Under the deck of a small semi-submersible boat there is flooded space that should give buoyancy instead. Your piece fills it over a 20 mm length, just where the antenna mast is screwed on. Quantity: one.

All heights are from the axis of the hull tube below, which is 90 mm in diameter. The deck's room is 96 mm wide at height 10, arches inward above that, and has a flat roof at 62. The deck's lower edge is at 18; keep the piece out of sight. A thickened patch under the roof, 48 mm wide, and the mast's screw heads hang down to 57.6. A 4 mm cable runs fore and aft along the middle, centred at 57. The piece is fitted from below before the deck goes on the tube. We want at least 33 g of displaced water, and it must not soak at 1 m.

The piece must stay light and dry for years under water, so it is closed-cell foam. A single 20 mm slice from sheet covers the length, and every feature runs straight through, so one laser cut makes it.

The slice sits astride the tube on an arch of 90.1 mm and fills the room up to the roof at 62. It is about 95 mm wide, which leaves a little play at the sides. Its feet end at height 20, 2 mm above the deck's edge, so it can't be seen.

Two steps are cut into the top. One is 49 mm wide with its floor at 57.4, just below the screw heads. The other, 10 mm wide, goes down to 54 and leaves 1 mm under the cable. Nearly 9 mm of foam remains over the tube at that point, so the slice stays in one piece. It displaces about 38 g.

The model, in build123d:

```python
"""Notched foam."""

import math
from build123d import *

HULL_LENGTH, HULL_WIDTH = 450, 100
TUBE_OD = 90
DECK_ROWS = [(176, 15, 57), (186, 28, 63), (200, 39, 67), (218, 47, 69), (242, 50, 69), (272, 50, 69), (306, 50, 69), (340, 50, 68),
             (370, 48, 65), (396, 44, 61), (417, 37, 57), (433, 28, 53), (444, 17, 48), (HULL_LENGTH, 6, 43)]
DECK_FULLNESS, DECK_BASE_Z, DECK_Z, DECK_WALL = 3, 10, 64, 2
DECK_EDGE = [(340, 18), (380, 23), (415, 33), (HULL_LENGTH + 5, 37)]  # the lower edge rises toward the stern
FOAM, FOAM_GAP = 20, 0.1
DECK_FOAM_X, DECK_FOAMS = 202, ("bow", "end", "deck", "socket", "deck", "notched", "deck", "end")
FOAM_CHANNEL = (10, 54)
MAST_NOTCH = (49, 57.4)
UP = (0, 0, 1)
STANDING = (Align.CENTER, Align.CENTER, Align.MIN)


def polar(radius, angle):
    return radius * math.cos(math.radians(angle)), radius * math.sin(math.radians(angle))


def hole(at, way, d, depth):
    """A flat-bottomed hole in the piece that is being built."""
    with Locations(Plane(at, z_dir=way)):
        Cylinder(d / 2, depth, align=STANDING, mode=Mode.SUBTRACT)


def block(xs, ys, zs, mode=Mode.ADD):
    """A box between the given limits."""
    with Locations((sum(xs) / 2, sum(ys) / 2, sum(zs) / 2)):
        Box(abs(xs[1] - xs[0]), abs(ys[1] - ys[0]), abs(zs[1] - zs[0]), mode=mode)


def stations(first, slices, kind):
    """Where the foam slices of one kind begin."""
    return [first + k * FOAM for k, other in enumerate(slices) if other == kind]


def deck_section(plane, half_width, crown, base):
    """An arch between an ellipse and a rectangle, on a flat base."""
    shoulder = [(half_width * c ** (2 / DECK_FULLNESS), base + (crown - base) * s ** (2 / DECK_FULLNESS)) for c, s in (polar(1, a) for a in (8, 24, 45, 66, 82))]
    points = [(half_width, base), *shoulder, (0, crown), *[(-y, z) for y, z in reversed(shoulder)], (-half_width, base)]
    with BuildSketch(plane) as section:
        with BuildLine():
            add(Edge.make_spline([Vector(p) for p in points], parameters=list(range(len(points)))))
            Line(points[-1], points[0])
        make_face()
    return section.sketch


def deck_room_rows():
    rows = []
    for before, (x, half_width, crown), after in zip(DECK_ROWS, DECK_ROWS[1:], DECK_ROWS[2:]):
        wide, high = (DECK_WALL * math.hypot(1, (after[k] - before[k]) / (after[0] - before[0])) for k in (1, 2))
        rows.append((x, half_width - wide, crown - high))
    return rows


def deck_slice(x, edge_z, bore, *notches):
    """A slice about the tube's axis, with Y up and its length along Z. It sits on the tube and fills the deck's room up to its roof, where it is as narrow as at station x."""
    rows = deck_room_rows()
    a, b = next(pair for pair in zip(rows, rows[1:]) if pair[1][0] >= x)
    half_width, crown = (a[k] + (b[k] - a[k]) * (x - a[0]) / (b[0] - a[0]) - FOAM_GAP for k in (1, 2))
    with BuildPart() as foam:
        extrude(deck_section(Plane.XY, half_width, crown, DECK_BASE_Z), FOAM, dir=UP)
        block((-HULL_WIDTH, HULL_WIDTH), (edge_z, DECK_Z - DECK_WALL), (0, FOAM), Mode.INTERSECT)
        hole((0, 0, 0), UP, bore + FOAM_GAP, FOAM)
        for width, floor in notches:
            block((-width / 2, width / 2), (floor, DECK_Z), (0, FOAM), Mode.SUBTRACT)
    return foam.part


FOAM_EDGE_Z, END_FOAM_XS = DECK_EDGE[0][1] + 2, stations(DECK_FOAM_X, DECK_FOAMS, "end")

result = deck_slice(END_FOAM_XS[1], FOAM_EDGE_Z, TUBE_OD, FOAM_CHANNEL, MAST_NOTCH)
```
